- Sliding pad on the flank of a reciprocating aluminium slide; it keeps the slide from twisting in its frame.
- It sits in a flat-bottomed hole, 6 mm across and 3 mm deep, and must stay there without a screw.
- Between the slide's flank and the frame's flat aluminium face there is 0.7 mm. The pad should run with 0.2 mm of play.
- Load: up to 67 N against the frame.
- Motion: 28 mm strokes from a crank at 68 rpm, so 0.1 m/s at most.
- Ash may get in, and nobody will oil it.
- Four to a machine, 600 a year.

Running dry against aluminium calls for a plastic that slides well, and acetal also turns cleanly from bar. The load is gentle: 67 N on a 6.08 mm face is 2.3 MPa.

The pad is a plain disc 3.5 mm long. Three millimetres fill the hole and 0.5 mm stands out, which leaves the 0.2 mm of play. It is 6.08 mm across, so a press fit of 0.08 mm holds it. The load also pushes it into its seat, never out. A 0.5 mm chamfer on the inner end starts it in the hole.

CAD program (CadQuery, mm):

```python
"""Guide pad. z = 0 is the slide's flank, and the frame lies toward +z. The crank pushes off the slide's middle, and the four pads take the couple."""

import cadquery as cq

LEAD_IN = 0.5
DROPPER_FRONT = 11
DROPPER_BACK = 57
FRAME_T = 5
FRAME_X = (DROPPER_BACK - DROPPER_FRONT - FRAME_T) / 2
SLIDE_PLAY = 0.2
SHUTTLE_HALF = 17.3
GUIDE_PAD_D = 6
GUIDE_PAD_SEAT = 3


r, top = GUIDE_PAD_D / 2 + 0.04, FRAME_X - FRAME_T / 2 - SLIDE_PLAY - SHUTTLE_HALF

result = (
    cq.Workplane("XY")
    .workplane(offset=-GUIDE_PAD_SEAT)
    .circle(r)
    .extrude(GUIDE_PAD_SEAT + top)
    .faces("<Z")
    .edges()
    .chamfer(LEAD_IN)
)
```
